This pin joins a platform leg's fork to its joint shaft, and the leg tilts about it under up to 8.1 kN.

Measure from the middle of the fork, along the pin. The cheeks run from 15 to 28 mm on both sides. Their eyes are 20.020 to 20.041 mm in diameter, and each outer face has a recess 23.5 mm across and 2 mm deep. Between the cheeks, from -10 to +10 mm, sits a sealed needle bearing with a needle circle of 20.020 to 20.053 mm; its needles run straight on the pin. An M5 set screw comes in radially through each cheek, 21.5 mm from the middle.

The pin is pushed in from one side, through the bearing's rubber lips, with the leg already in place. It must come out again years later from that same side. Nothing may stand proud of the fork. Every pin must fit every joint without sorting: 480 a year.

Needles that run straight on the pin need a hard, ground raceway, so it is 100Cr6: turned, induction-hardened on nose and raceway, and ground to k5, 20.002 to 20.011 mm; the model has 20.005. That one size slides in every eye, with at least 0.009 mm of play, and suits every bearing.

The leading end tapers at 20° over 2.5 mm and opens the seal lips without cutting them. The other end has a head, 23 x 2 mm, which stops flush in the recess. It stays soft and has an M6 thread for a puller.

Under the head, a 19 mm neck takes one set screw, which so keeps the pin from sliding out. The neck's ramp begins 18.6 mm from the middle, well clear of the bearing. It leaves 3.6 mm of full diameter in that cheek: 4,050 N / (3.6 x 20) = 56 MPa, which a steel cheek bears.

Bending at mid-length is about 4,050 x 15 / 785 mm³ = 77 MPa.

The model, in build123d:

```python
"""Pivot pin."""

import math
from build123d import *

LEAD_IN = 0.5  # chamfer at the mouth of the puller's thread
ENTRY, LIP_ENTRY = 30, 20  # degrees from the axis: the neck's ramp, and the nose that opens the seals' lips
PITCH = {3: 0.5, 4: 0.7, 5: 0.8, 6: 1.0, 8: 1.25, 12: 1.75, 20: 2.5}
FORK_W = 56
PIN_D = 20
PIN_RUN = PIN_D + 0.005
PIN_HEAD_D = 23
PIN_HEAD_T = 2
PIN_NOSE, PIN_NECK_D, PIN_NECK_AT, PIN_NECK_R = 2.5, 19, 19.5, 0.5  # the nose opens the bearing's seals; the neck lies under the head and never reaches them
PULL_THREAD, PULL_THREAD_L = 6, 10  # in the head, for a puller


def corners(profile):
    """The (radius, z) corners of a lathe profile of (diameter, z) or (diameter, z, chamfer)."""
    points, out = [Vector(p[0] / 2, p[1]) for p in profile], []
    for k, (point, given) in enumerate(zip(points, profile)):
        near = (points[k - 1], points[(k + 1) % len(points)])
        out += [point + (n - point).normalized() * given[2] for n in near] if len(given) > 2 else [point]
    return [(p.X, p.Y) for p in out]


def section(profile):
    """Half section of a round piece, to be revolved about z."""
    with BuildSketch(Plane.XZ) as sketch:
        with BuildLine():
            Polyline(corners(profile), close=True)
        make_face()
    return sketch.sketch


def tap_drill(d):
    return math.ceil(round((d - PITCH[d]) * 10, 3)) / 10


def drill_depth(d, depth):
    return depth + math.ceil(3 * PITCH[d])


def slope(angle):
    return math.tan(math.radians(angle))


def bore(plane, points, *steps, lead_in=0, angle=45):
    """Cuts stepped holes of (diameter, depth) down from a plane."""
    profile, top = [(0, 0)], 0
    for d, depth in steps:
        profile += [(d, -top), (d, -depth)]
        top = depth
    if lead_in:
        profile[1:2] = [(steps[0][0] + 2 * lead_in, 0), (steps[0][0], -lead_in / slope(angle))]
    tool = Solid.revolve(section(profile + [(0, -top)]).face(), 360, Axis.Z)
    add([tool.moved(Location(plane) * Pos(*p)) for p in points], mode=Mode.SUBTRACT)


def tapped(plane, points, d, depth):
    bore(plane, points, (d, depth), (tap_drill(d), drill_depth(d, depth)))


def top(z):
    return Plane.XY.offset(z)


MIDDLE = [(0, 0)]
CENTRE_D, PIN_HEAD_AT = 4, FORK_W / 2 - PIN_HEAD_T


def pin_profile(d):
    """Nose, raceway of that diameter, ramp, neck and head; the nose's end has a centre."""
    tip, end = PIN_RUN - 2 * PIN_NOSE * slope(LIP_ENTRY), FORK_W / 2
    return [(0, CENTRE_D / 2 - end), (CENTRE_D, -end), (tip, -end), (d, (d - tip) / 2 / slope(LIP_ENTRY) - end),
            (d, PIN_NECK_AT - (d - PIN_NECK_D) / 2 / slope(ENTRY)), (PIN_NECK_D, PIN_NECK_AT), (PIN_NECK_D, PIN_HEAD_AT),
            (PIN_HEAD_D, PIN_HEAD_AT, 0.3), (PIN_HEAD_D, end, 0.3), (0, end)]


with BuildPart() as pin:
    revolve(section(pin_profile(PIN_RUN)), Axis.Z)
    fillet(pin.edges().filter_by(GeomType.CIRCLE).filter_by_position(Axis.Z, PIN_HEAD_AT, PIN_HEAD_AT).sort_by(SortBy.RADIUS)[0], PIN_NECK_R)
    tapped(top(FORK_W / 2), MIDDLE, PULL_THREAD, PULL_THREAD_L)
    bore(top(FORK_W / 2), MIDDLE, (PULL_THREAD, 1), lead_in=LEAD_IN)

result = pin.part
```
